A drone's cargo box has a lid with a quarter-turn catch. Two things must be impossible: the catch turning in flight, and a box going up with its catch open. Design the piece on the aircraft that prevents both; 40 a year.

Datum: underside of the latch plate, z up, x to port from the box's centre. The plate is 2 mm thick and ends at x = 48. M3 × 8 screws come down through it at (41, ±9). The knob's axis is at x = 65. Its bar is 5 mm wide and 23 mm long, lies along x when shut and along y when open, and its top is at z = −18.4. The round knob under the bar has its top at z = −26.9. It sits in a well 30.8 mm across, whose rim is at z = −22.8.

Loading lifts the box 1 mm above these heights. Allow for a 50 N push by hand.

A slot that straddles the knob's bar answers both demands. With the bar along x it slides in and cannot turn. With the bar across, it strikes the guard and the box stops short of its hooks.

The slot is 6.4 mm wide for the 5 mm bar and 20 mm long, which lets the knob turn by about 4° only. Its jaws reach 6.9 mm down past the bar's top, and 2.5 mm chamfers at the mouth guide the bar in. When the box is lifted by its 1 mm, 0.6 mm still remains above the round knob and 1 mm above the bar. The jaws are 16 mm wide, so they fit inside the well.

The knob lies beyond the plate's edge, so the guard is a sloping bracket reaching out from two bosses with brass inserts. At 50 N the moment at the screws is only 50 × 24 mm = 1.2 N m, which suits PA12 printed in powder.

The model, in CadQuery:

```python
"""Catch guard. Straddles the bar of the lid's knob: in flight the catch cannot turn, and a box whose catch is not shut cannot be latched.

Heights are the aircraft's: the underside of the latch plate, the brief's z = 0, lies here at z = 276.8. x and y are the brief's."""

import cadquery as cq

M3_CLEAR = 3.4
INSERT_HOLE = 4
INSERT_L = 6
PLATE_T = 1.2
LOWER_TOP = 394
LOWER_Z = LOWER_TOP - PLATE_T
POST_L = 114
LATCH_T = 2
LATCH_Z = LOWER_Z - POST_L - LATCH_T
LID_TOP = 254
CATCH_X = 65
CATCH_Z = 222
CATCH_WELL = 9
KNOB_T = 2.5
KNOB_BAR, GUARD_SIZE, GUARD_SCREWS = (5, 11), (20, 16), (41, 9)  # the aircraft's guard straddles the knob's bar
GUIDE_LIFT = 1  # pushed up against the guides, the box lets the hooks in under its strikers
CATCH_GAP = 2.4
KNOB_Z = LID_TOP - CATCH_WELL + CATCH_GAP - CATCH_Z
GUARD_HOLES = [(GUARD_SCREWS[0], side * GUARD_SCREWS[1]) for side in (-1, 1)]

(length, width), slot, lead = GUARD_SIZE, KNOB_BAR[0] / 2 + 0.7, 2.5
tip, roof = CATCH_Z + KNOB_Z + KNOB_T + GUIDE_LIFT + 0.6, CATCH_Z + KNOB_Z + KNOB_BAR[1] + GUIDE_LIFT + 1
near, far, root = CATCH_X - length / 2, CATCH_X + length / 2, GUARD_SCREWS[0] - 4

body = (
    cq.Workplane("XZ")
    .polyline([(root, LATCH_Z), (root, LATCH_Z - 9), (near, roof), (near, tip), (far, tip), (far, roof + 4), (near, LATCH_Z)])
    .close()
    .extrude(width / 2, both=True)
)
bar_slot = (
    cq.Workplane("YZ", origin=(near, 0, 0))
    .polyline([(-slot - lead, tip), (slot + lead, tip), (slot, tip + lead), (slot, roof), (-slot, roof), (-slot, tip + lead)])
    .close()
    .extrude(length)
)
latch_plane = cq.Workplane("XY", origin=(0, 0, LATCH_Z))
bosses = latch_plane.pushPoints(GUARD_HOLES).circle(4).extrude(-(INSERT_L + 3))

guard = (
    body.cut(bar_slot)
    .union(bosses)
    .copyWorkplane(latch_plane)
    .pushPoints(GUARD_HOLES)
    .cboreHole(M3_CLEAR, INSERT_HOLE, INSERT_L)
)

result = guard
```
